- Returns R134a vapour, about 5 kg an hour, from an evaporator to the compressor above it, up the back of a cabinet.
- Datum: cabinet's rear face; heights from the floor. Everything lies in one vertical plane.
- Evaporator stub: 8 mm copper tube pointing rearward, its end 82 mm behind the face, 1,035 mm up.
- Compressor stub: 8 mm copper tube pointing rearward, its end 45 mm in front of the face, 1,770 mm up. The way to it is a grommet of 28 mm bore in the rear face.
- Pipe clip: 1,400 mm up, holds the lagged line with its axis 113 mm behind the face.
- Lagging: 28 mm outside. A cover's inner face stands 129 mm behind the cabinet.
- A 2 mm capillary lies along the line for 600 mm, from 1,125 mm up, to exchange heat.
- Both joints must stay gas-tight for life.
- 200 a year.

Copper brazes to the copper stubs and passes heat to the capillary. I take annealed 9.52 x 0.7 mm tube. Its bore is 8.12 mm, so it slips over each 8 mm stub without a fitting, and an 8 mm lap is brazed at each end.

Two bends are enough. The line leaves the lower stub rearward, rises on the clip's axis and turns forward through the grommet. Both bends have a 20 mm radius, about twice the diameter. Between them 695 mm of the riser is straight, enough for the capillary's 600 mm. With its lagging the line reaches 127 mm behind the face, 2 mm short of the cover.

At about 14 kg/m³ the vapour rises at some 1.9 m/s. That is slow for carrying oil upward, so oil return is to be tested.

CAD program (CadQuery, mm):

```python
"""Suction line. The cabinet's rear face lies on y = 815 and +y points rearward; z counts from the floor."""

import cadquery as cq

DECK_Z = 1630
COIL_Z = 1080
COIL_PITCH = 30
TUBE_D = 9.52
TUBE_WALL = 0.7
LAP = 8
LINE_X = 205
TAIL_END = 897
SUCTION_Y = 928
SUCTION_R = 20
STUB_END = 770
SUCTION_Z = DECK_Z + 140
RETURN_Z = COIL_Z - 1.5 * COIL_PITCH

path = (
    cq.Workplane("YZ", origin=(LINE_X, 0, 0))
    .moveTo(TAIL_END - LAP, RETURN_Z)
    .lineTo(SUCTION_Y - SUCTION_R, RETURN_Z)
    .tangentArcPoint((SUCTION_Y, RETURN_Z + SUCTION_R), relative=False)
    .lineTo(SUCTION_Y, SUCTION_Z - SUCTION_R)
    .tangentArcPoint((SUCTION_Y - SUCTION_R, SUCTION_Z), relative=False)
    .lineTo(STUB_END - LAP, SUCTION_Z)
)

result = (
    cq.Workplane("XZ", origin=(LINE_X, TAIL_END - LAP, RETURN_Z))
    .circle(TUBE_D / 2)
    .circle(TUBE_D / 2 - TUBE_WALL)
    .sweep(path)
)
```
